Inside a telescope's barrel, this piece ends the sliding eyepiece tube. It stops the tube from being pulled out, and holds a small lens ahead of it. Distances are from the tube's inner end face, forward positive.

- The tube is 21 mm outside, 19 mm inside; the piece is soldered over its last 6 mm.
- The barrel's bore is 28 mm.
- The stop must meet the end of the tube's guide, a ring of 24.5 mm inside and 26.5 mm outside diameter, with a face at -6.
- The lens is 12 mm across, with a 1.5 mm edge, flat side forward. The rim of its curved side rests at +10.5. At least 10 mm must stay clear for light.
- Someone may pull with 30 N.
- Stray light must be kept down. 1,000 a year.

A 30 N pull is little for solder: over a 6 mm socket it shears the joint by 30/(π x 21 x 6) = 0.08 MPa. The collar is turned from brass C360 bar and painted black after soldering.

The socket is 21.1 mm, which leaves a film for the solder, and a 1.5 mm wall at its end seats the tube.

Outside, the collar is 27.7 mm. That covers the whole of the guide's end ring, and runs 0.15 mm clear of the barrel all round, so it also keeps the tube's inner end near the centre when the tube is drawn out.

A nose of 14 mm diameter, 11.5 mm long, carries the lens at its end. The lens is glued in a 12.1 mm seat, 2.5 mm deep, against a ledge open to 11 mm. The flat face then lies just below the nose's rim, out of harm's way at assembly.

CAD program (OpenSCAD, mm):

```openscad
/*
Stop collar. It caps the draw tube, and its nose holds the erector lens.

z = 0 is the collar's rear face, which meets the guide; forward is +z.
The tube's inner end face, the brief's datum, lies at z = 6.
*/

$fn = 96;

EDGE = 0.3;  // broken edges
SOLDER_GAP = 0.1;
DRAW_D = 21;
COLLAR_D = 27.7;
COLLAR_L = 6;
COLLAR_WALL = 1.5;
COLLAR_NOSE = 11.5;
MOUNT_D = 14;
MOUNT_BORE = 11;
MOUNT_SEAT_D = 12.1;
MOUNT_SEAT = 2.5;

wall = COLLAR_L + COLLAR_WALL;
length = wall + COLLAR_NOSE;
eps = 0.01;

module chamfered_disc(d, h, c) {
    rotate_extrude()
        polygon([
            [0, 0],
            [d / 2 - c, 0],
            [d / 2, c],
            [d / 2, h - c],
            [d / 2 - c, h],
            [0, h]
        ]);
}

difference() {
    union() {
        chamfered_disc(COLLAR_D, wall, EDGE);
        translate([0, 0, wall - eps])
            cylinder(d = MOUNT_D, h = COLLAR_NOSE + eps);
    }

    // lens bore and its seat
    translate([0, 0, -eps])
        cylinder(d = MOUNT_BORE, h = length + 2 * eps);
    translate([0, 0, length - MOUNT_SEAT])
        cylinder(d = MOUNT_SEAT_D, h = MOUNT_SEAT + eps);

    // draw tube socket
    translate([0, 0, -eps])
        cylinder(d = DRAW_D + SOLDER_GAP, h = COLLAR_L + eps);
}
```
